Twenty a year are needed of the pivot that joins shin to thigh in a small balancing robot. It stays fixed in the plastic shin while the thigh swings on its bearings.

Measured from the shin's outer face, in mm:
- The shin is 8.3 thick, with a 17.42 hole. The face has a recess 1.5 deep, 22.2 across, with two flats 19.7 apart.
- A 15 × 21 × 0.3 shim washer lies under the first bearing, which must start at 8.7.
- Two bearings, bore 15, fill 8.7 to 18.7. They are fitted by hand.
- A cap closes the stack. It has a spigot 10.94 across and 3 long, and an M4 screw whose tip reaches to 6.2.
- The screw must clamp cap, inner rings, shim and pivot without squeezing plastic.
- Bending: up to 2.2 N·m. Indoor use.

The clamp must stay tight for years, so no plastic may lie in it. I turn the pin from 6061 aluminium bar. Shank, journal, thread and recess come from one chucking and share one axis.

The shank is 17.5 mm, a 0.08 mm press in the shin. It ends at 8.4 mm, just proud of the plastic, so that the shim rests on metal and the first bearing starts at 8.7 mm. The journal is 14.99 mm, so the rings slide on by hand. It stops at 18.4 mm, 0.3 mm short of the stack, so the cap presses on the ring and not on the pin.

The head is 1.5 mm thick and sinks flush. Two milled flats hold it while the M4 screw is tightened. A hollow of 13 × 5.5 mm, sunk from the head's face, saves about 1.8 g and leaves 9.9 mm of thread. Bending at the journal's root is about 2200 / 331 = 7 MPa, which is low for this alloy.

The part in FreeCAD (millimetres):

```python
"""Knee pin. Pressed through the shin, which lies between its head and the shim on its shoulder. Its journal is tapped M4."""

import math

import FreeCAD as App
import Part
from FreeCAD import Vector

LEAD_IN = 0.3
LINK_T = 8.3
LINK_GAP = 1.4
PIVOT_D = 15.0
PIVOT_W = 5.0
PIVOT_FLANGE_T = 1.1
FLANGE_FLOAT = 0.3
KNEE_STACK = 2 * PIVOT_W  # the knee's bearings lie against each other
SPOT_DEPTH = (LINK_T + FLANGE_FLOAT + 2 * PIVOT_FLANGE_T - KNEE_STACK) / 2
RUN_GAP = LINK_GAP - PIVOT_FLANGE_T + SPOT_DEPTH - FLANGE_FLOAT  # from a shin to the first bearing on its pin
FOOT_D = 17.5
SHIM_T = 0.3
SHANK_L = LINK_T + RUN_GAP - SHIM_T  # the shank passes through the shin and stands just proud of it
KNEE_HEAD = (22.0, 19.5)
HEAD_T = 1.5
HEAD_R = 3.5
PIN_HOLLOW_D, PIN_HOLLOW_L = 13.0, 5.5
JOURNAL_D, JOURNAL_LEAD_IN = PIVOT_D - 0.01, 0.6  # g6: the inner rings slide on, and are clamped
PIN_SHORT = 0.3  # the cap bears on the inner ring, not on the pin
PIN_L = LINK_T + RUN_GAP + KNEE_STACK - PIN_SHORT
SPIGOT_D = 11.0
SPIGOT_L = 3.0


def head_outline(head):
    """A round head with two flats, which lie along X."""
    across, flats = head
    radius = across / 2
    # centre of the corner rounding, tangent to the flat and to the rim
    y = flats / 2 - HEAD_R
    x = math.sqrt((radius - HEAD_R) ** 2 - y ** 2)
    angle = math.atan2(y, x)
    middle = (angle + math.pi / 2) / 2
    rim_x, rim_y = radius * math.cos(angle), radius * math.sin(angle)
    mid_x, mid_y = x + HEAD_R * math.cos(middle), y + HEAD_R * math.sin(middle)
    half = [
        Part.Arc(Vector(x, -flats / 2, 0), Vector(mid_x, -mid_y, 0), Vector(rim_x, -rim_y, 0)).toShape(),
        Part.Arc(Vector(rim_x, -rim_y, 0), Vector(radius, 0, 0), Vector(rim_x, rim_y, 0)).toShape(),
        Part.Arc(Vector(rim_x, rim_y, 0), Vector(mid_x, mid_y, 0), Vector(x, flats / 2, 0)).toShape(),
        Part.LineSegment(Vector(x, flats / 2, 0), Vector(-x, flats / 2, 0)).toShape(),
    ]
    other_half = [e.rotated(Vector(0, 0, 0), Vector(0, 0, 1), 180) for e in half]
    return Part.Face(Part.Wire(half + other_half))


def chamfered_cylinder(diameter, length, size):
    """A cylinder that stands on XY, with its top edge chamfered."""
    cylinder = Part.makeCylinder(diameter / 2, length)
    top = [e for e in cylinder.Edges if abs(e.CenterOfMass.z - length) < 1e-3]
    return cylinder.makeChamfer(size, top)


pin = head_outline(KNEE_HEAD).extrude(Vector(0, 0, HEAD_T))
shank = chamfered_cylinder(FOOT_D, SHANK_L, LEAD_IN)
journal = chamfered_cylinder(JOURNAL_D, PIN_L, JOURNAL_LEAD_IN)
pin = pin.fuse(shank).fuse(journal).removeSplitter()
pin = pin.cut(Part.makeCylinder(2, PIN_L))
pin = pin.cut(Part.makeCylinder(SPIGOT_D / 2, SPIGOT_L, Vector(0, 0, PIN_L - SPIGOT_L)))
pin = pin.cut(Part.makeCylinder(PIN_HOLLOW_D / 2, PIN_HOLLOW_L))

result = pin
Part.show(result)
```
